This is the floor of a small combat robot; everything else stands on it or hangs under it. Positions are (x forward, y left) from the weapon's axis, in mm.
- The top face lies 14 mm above the arena floor.
- A frame stands on top, held by M3 screws from below at (-66, ±54), (-40, ±54), (±24, 24) and (15, -13).
- The main switch is held by M2 screws at (-4, -4) and (4, 4).
- The battery, 22 x 68 x 13, is centred at (47, 5), long side across. It rests on a separate sheet glued underneath and must not shift. Two 10 mm straps go round both at y = 6 and 28.
- Two skids sit underneath at (82, ±38), each with an M3 thread; no screw head may stand above the top face.
- A soft edge surrounds it: sides at y = ±74, front arc of radius 116, rear arc of radius 140. Stay at least 5 mm inside.
- Mass under 90 g.
- Two a year.

The 90 g limit picks the material. The plate has about 25,850 mm² of area, which in 3 mm ABS weighs 81 g; aluminium only 1.5 mm thick would weigh 105 g. Laser cutting makes the whole outline and every hole without a tool, and only the countersinks are drilled afterwards.

The edge runs 8 mm inside the soft edge, which therefore meets a knock first. The battery sits in a window of 22.6 x 68.6 mm. With 0.3 mm of play all round, the window's edges stop it in every direction, and the straps only have to hold it down. Their slots, 2 x 11 mm, lie along the window's long edges. Screw holes are 3.4 mm for M3 and 2.4 mm for M2. The two skid holes are countersunk to 6.8 mm from above, so the heads lie flush. Two further windows, 28 x 48 mm in front and 16 x 70 mm at the rear, take out weight where nothing stands on the plate.

The model, in CadQuery:

```python
"""Base plate. z = 0 is its underside, 11 mm above the arena floor; the skirt is the soft edge round it."""

import math

import cadquery as cq

POST_X = 24  # two of the frame's screws lie so far ahead of and behind the weapon's axis
HEEL_Y = 24  # and so far to the left of it
AXLE_X = -60
GEARBOX_OFF = 7  # the gearbox's middle lies so far ahead of the shaft
MOTOR_X = AXLE_X + GEARBOX_OFF
BASE_T = 3
BASE_INSET = 8  # from the skirt's outline
BASE_WINDOWS = ((84, 28, 48), (-117, 16, 70))  # x, length, width; they lighten the plate under the skirt
SKIRT_HALF_W = 74
SKIRT_FRONT_R = 116
SKIRT_REAR_R = 140
SKIDS = ((82, -38), (82, 38))
SKID_SINK = 6.8  # countersink for its screw
FOOT_Y = 54
FOOT_X = 13  # the screws lie so far to each side of the motors
M3_CLEAR = 3.4
TOWER_SCREWS = [(-POST_X, HEEL_Y), (POST_X, HEEL_Y), (15, -13)]
FRAME_SCREWS = [(MOTOR_X + x, y) for x in (-FOOT_X, FOOT_X) for y in (-FOOT_Y, FOOT_Y)] + TOWER_SCREWS
BATTERY = (22, 68, 13)  # it lies sunk in a window of the base, whose edges stop it all round
BATTERY_AT = (47, 5)
BATTERY_PLAY = 0.6
STRAP_Y = (6, 28)
STRAP_SLOT = (2, 11)
SWITCH_HOLES = ((-4, -4), (4, 4))
SWITCH_HOLE = 2.4


def chassis_outline(inset):
    """Straight sides, and ends that are arcs about the spindle."""
    half_w = SKIRT_HALF_W - inset
    front_r = SKIRT_FRONT_R - inset
    rear_r = SKIRT_REAR_R - inset
    front_x = math.sqrt(front_r**2 - half_w**2)
    rear_x = -math.sqrt(rear_r**2 - half_w**2)
    return (
        cq.Workplane("XY")
        .moveTo(rear_x, -half_w)
        .lineTo(front_x, -half_w)
        .threePointArc((front_r, 0), (front_x, half_w))
        .lineTo(rear_x, half_w)
        .threePointArc((-rear_r, 0), (rear_x, -half_w))
        .close()
    )


def window(length, width, radius, x, y):
    """Cutter for a window with rounded corners."""
    return (
        cq.Workplane("XY")
        .box(length, width, BASE_T, centered=(True, True, False))
        .edges("|Z")
        .fillet(radius)
        .translate((x, y, 0))
    )


STRAP_SLOTS = [(side * (BATTERY[0] + STRAP_SLOT[0]) / 2, y) for side in (-1, 1) for y in STRAP_Y]  # about the pack's long axis

plate = (
    chassis_outline(BASE_INSET)
    .extrude(BASE_T)
    .edges("|Z")
    .fillet(10)
    .faces(">Z")
    .workplane(origin=(0, 0, 0))
    .pushPoints(FRAME_SCREWS)
    .hole(M3_CLEAR)
    .pushPoints(SWITCH_HOLES)
    .hole(SWITCH_HOLE)
    .pushPoints(SKIDS)
    .cskHole(M3_CLEAR, SKID_SINK, 90)
)
plate = plate.cut(window(BATTERY[0] + BATTERY_PLAY, BATTERY[1] + BATTERY_PLAY, 1, *BATTERY_AT))
for x, y in STRAP_SLOTS:
    plate = plate.cut(window(*STRAP_SLOT, 0.5, BATTERY_AT[0] + x, y))
for x, length, width in BASE_WINDOWS:
    plate = plate.cut(window(length, width, 5, x, 0))

result = plate
```
